Needed: the level diagonal of a truss that stiffens a gantry runway sideways.

Datum is the centreline of the runway's top chord. The chord's lower flange is 250 wide. Parallel to it, 860 mm out, is the inner face of an 80 mm square stringer, whose top is level with the flange's underside. Posts 180 mm square stand under the chord every 2,700 mm. An 80 mm square arm runs from each post to the stringer; at the middle post there are two, 50 mm to either side of its axis.

Each bay gets two diagonals, mirrored. Each starts at the stringer close to a post and ends under the flange towards the middle of the bay. Leave room to weld at both ends.

The crosswise drive pushes the runway with up to 3.7 kN, and one diagonal may have to take it all. Everything is welded and painted, indoors. 288 a year.

This is a strut with two angled ends, so I saw it from S235 square tube, 60 × 60 × 3.

Both ends are mitred at 53°, parallel to the runway, and the axis is 1,379 mm long. It starts 150 mm from the post's axis, which leaves 60 mm to the arm for the torch. At the middle post the same place would leave only 10 mm, and that seam would be hard to reach. So there I set the same brace 50 mm further along, 200 mm from the post's axis: the torch has 60 mm there too, and the inner ends in the bays on either side are still just under 50 mm apart. Elsewhere the brace ends 1,251 mm from the post, 95 mm inside the flange's edge. The two braces of a bay stay 98 mm apart there.

A side load of 3.7 kN puts 3.7 / cos 53° = 6.1 kN into the tube, or 9 MPa on 661 mm². Buckling is no concern: at this length it would take about 380 kN, and the tube yields at 155 kN.

At 60 mm high, the tube lies flush under the flange and leaves a 20 mm ledge on the stringer for the lower weld. The inner end stays open, so it needs no vent hole.

The part in CadQuery (millimetres):

```python
"""Plan brace, drawn along its own axis: the origin is the middle of its mitred end at the stringer, z runs along the tube to the chord, and x lies level.

The origin is set 150 along the stringer from a post's axis, but 200 at the middle post, where there are two arms.
"""

from math import cos, radians, tan
import cadquery as cq

RAKER = (60, 60, 3)
PLAN_BRACE_REACH = 830
PLAN_BRACE_ANGLE = 53
PLAN_BRACE_L = PLAN_BRACE_REACH / cos(radians(PLAN_BRACE_ANGLE))


def tube(section, length, mitres=(0, 0)):
    """A hollow section along z with outer corners of two walls; mitres lean its ends toward +x."""
    w, h, wall = section
    extra = w if any(mitres) else 0
    base = cq.Workplane("XY", origin=(0, 0, -extra))
    bore = (
        base.rect(w - 2 * wall, h - 2 * wall)
        .extrude(length + 2 * extra)
        .edges("|Z")
        .fillet(wall)
    )
    hollow = (
        base.rect(w, h)
        .extrude(length + 2 * extra)
        .edges("|Z")
        .fillet(2 * wall)
        .cut(bore)
    )
    if extra:
        low, high = (w * tan(radians(angle)) for angle in mitres)
        side = (
            cq.Workplane("XZ")
            .polyline([(-w, -low), (w, low), (w, length + high), (-w, length - high)])
            .close()
            .extrude(h, both=True)
        )
        hollow = hollow.intersect(side)
    return hollow


result = tube(RAKER, PLAN_BRACE_L, (PLAN_BRACE_ANGLE, PLAN_BRACE_ANGLE))
```
